In a four-wheel rover, a vertical post carries the bar that couples the two rocking suspension arms; this part ties the post to both walls of the body. The post is 26 mm in diameter and stands on the body's middle plane, 120 mm behind the rocker axis. The walls' inner faces are 451 mm apart, and each has countersunk holes for M4 screws 48, 110 and 130 mm behind that axis and 41 mm above it. A drop on to the front wheels loads the part with 5.2 kN fore and aft at the post. Bearing housings below end 36 mm above the rocker axis, the swinging bar starts 46.4 mm above it, and cranks 130 to 155 mm from the middle sweep back to 35 mm behind it. Two are needed a year.

The room is flat and the load lies in its plane, so a plate on the level does the job: 8 mm 6061-T6, cut by laser. Eight millimetres fits the 10.4 mm gap and still takes M4 threads in the end faces.

As a beam between the walls it sees 5.2 kN × 451 / 4 = 586 N m. At the post it is 60 mm wide less the 26 mm seat, which leaves 4,409 mm³ and gives 133 MPa, about half of yield.

Toward each wall it widens to 99 mm, to reach all three screws. A triangular window there saves weight and leaves a fork. Its front edge stays well behind the cranks, and 60 mm radii blend the corners further in. Only the post's seat is bored, since a laser-cut hole wouldn't hold the post without play. The end threads are made in a jig.

The part in CadQuery (millimetres):

```python
"""Cross brace.

x = 0 is the body's middle plane, and y runs backward from the rocker axis. z = 0 is the plate's underside, 37 above that axis.
"""

import cadquery as cq

LEAD_IN = 0.5
BODY_X = 235
SKIN = 1.5
FRAME_T = 8
INNER_X = BODY_X - SKIN
SIDE_X = INNER_X - FRAME_T  # inner face of a side plate
LINK_L = 120
BAR_POST_D = 26
BRACE_W = 60
BRACE_FRONT = 41
BRACE_BACK = 140
BRACE_SCREW_Y = (48, 110, 130)
BRACE_KNEE, BRACE_FORK, BRACE_BLEND = 110, 128, 60
PITCH = {2.5: 0.45, 3: 0.5, 4: 0.7, 5: 0.8, 6: 1, 8: 1.25, 16: 1.5}
SCREW_D, SCREW_DEPTH = 4, 9.5


def brace_outline():
    front, back = LINK_L - BRACE_W / 2, LINK_L + BRACE_W / 2
    half = [(BRACE_KNEE, front), (SIDE_X - 22, BRACE_FRONT), (SIDE_X, BRACE_FRONT), (SIDE_X, BRACE_BACK), (BRACE_FORK, BRACE_BACK), (BRACE_W / 2, back)]
    points = half + [(-x, y) for x, y in half[::-1]]
    middle = cq.selectors.BoxSelector((-BRACE_FORK - 1, 0, -1), (BRACE_FORK + 1, back + 1, 1))
    return cq.Sketch().polygon(points + points[:1]).vertices(middle).fillet(BRACE_BLEND).reset()


def brace_window():
    points = [(SIDE_X - 16, BRACE_FRONT + 14), (SIDE_X - 16, BRACE_BACK - 25), (BRACE_FORK, BRACE_BACK - 40)]
    return cq.Sketch().polygon(points + points[:1]).vertices().fillet(4).reset()


thickness = FRAME_T

# plate with the bar post's bore, chamfered at its upper mouth
part = (
    cq.Workplane("XY")
    .placeSketch(brace_outline())
    .extrude(thickness)
    .faces(">Z")
    .workplane(origin=(0, LINK_L, thickness))
    .hole(BAR_POST_D)
    .faces(">Z")
    .edges(cq.selectors.NearestToPointSelector((0, LINK_L, thickness)))
    .chamfer(LEAD_IN)
)

window = cq.Workplane("XY").placeSketch(brace_window()).extrude(thickness)

# blind tapped holes in the end face, each with its deeper pilot hole
screw_points = [(y, 0) for y in BRACE_SCREW_Y]
screws = (
    cq.Workplane("YZ", origin=(SIDE_X, 0, FRAME_T / 2))
    .pushPoints(screw_points)
    .circle(SCREW_D / 2)
    .extrude(-SCREW_DEPTH)
    .pushPoints(screw_points)
    .circle((SCREW_D - PITCH[SCREW_D]) / 2)
    .extrude(-(SCREW_DEPTH + 2 * PITCH[SCREW_D]))
)

for tool in (window, screws):
    part = part.cut(tool).cut(tool.mirror("YZ"))

result = part
```
